- Insulates and centres a 2,000 A, 25 V electrode where it enters a vacuum vessel through a steel port.
- Datum: the port's outer face.
- Port: bore 46, 95 long. An O-ring groove in its face spans diameters 54 to 64.4. Three M10 bolts stand on a circle of 105.
- Electrode: a water-cooled copper stem of 36, with a collar of 74 whose underside lies 12 above the datum. A clamp presses on the collar.
- This part must also house an O-ring of 4 mm cord that seals round the stem, just under the collar.
- The stem may not touch the port.
- Tightness: 0.01 Pa inside; later up to 1.2 bar above the air outside.
- 120 a year, six in each furnace.

The part sits under constant clamping force between two vacuum seals. A thermoplastic would creep there and slacken them, so it is alumina. It is pressed as a blank, turned soft and fired. Firing shrinks it unevenly, so flange, spigot, bore and seal seat are then ground.

The flange is 12 mm thick, to meet the collar, and 80 mm across. It covers the port's groove with 7.8 mm to spare all round and stays clear of the bolts.

In its mouth a seat of 42.4 mm, 5.2 mm deep, takes the stem's O-ring. The gap to the stem is (42.4 − 36) / 2 = 3.2 mm, so a 4 mm cord is squeezed by a fifth. The collar closes the seat from above.

A spigot of 45.8 mm reaches 40 mm into the port, and its bore is 36.2 mm. With these plays the stem can stray by less than 1 mm at the port's inner end, where the gap is 5 mm. The spigot therefore needn't line the whole port.

The model, in OpenSCAD:

```openscad
// Electrode bush.
// Its ground flange takes the clamp's load; the O-ring in its mouth seals on the electrode's stem.

$fn = 96;

GROOVE_WIDTH = 1.3;
POWER_PORT_TUBE = 80;
POWER_PORT_WALL = 17;
POWER_PORT_CORD = 4;
ELECTRODE_D = 36;
BUSH_FLANGE = 12;
BUSH_RIM = 80;
BUSH_REACH = 40;
STEM_SEAL_ROOM = [ELECTRODE_D + 1.6 * POWER_PORT_CORD, GROOVE_WIDTH * POWER_PORT_CORD];  // diameter, depth
BUSH_SPIGOT = POWER_PORT_TUBE - 2 * POWER_PORT_WALL - 0.2;
BUSH_HOLE = ELECTRODE_D + 0.2;
EDGE_CHAMFER = 1;
MOUTH_CHAMFER = 0.5;

module electrode_bush() {
    rotate_extrude()
        polygon([
            // spigot
            [BUSH_HOLE / 2, -BUSH_REACH],
            [BUSH_SPIGOT / 2 - EDGE_CHAMFER, -BUSH_REACH],
            [BUSH_SPIGOT / 2, -BUSH_REACH + EDGE_CHAMFER],
            [BUSH_SPIGOT / 2, 0],
            // flange
            [BUSH_RIM / 2 - EDGE_CHAMFER, 0],
            [BUSH_RIM / 2, EDGE_CHAMFER],
            [BUSH_RIM / 2, BUSH_FLANGE - EDGE_CHAMFER],
            [BUSH_RIM / 2 - EDGE_CHAMFER, BUSH_FLANGE],
            // O-ring's room in the mouth
            [STEM_SEAL_ROOM[0] / 2 + MOUTH_CHAMFER, BUSH_FLANGE],
            [STEM_SEAL_ROOM[0] / 2, BUSH_FLANGE - MOUTH_CHAMFER],
            [STEM_SEAL_ROOM[0] / 2, BUSH_FLANGE - STEM_SEAL_ROOM[1]],
            [BUSH_HOLE / 2, BUSH_FLANGE - STEM_SEAL_ROOM[1]]
        ]);
}

electrode_bush();
```
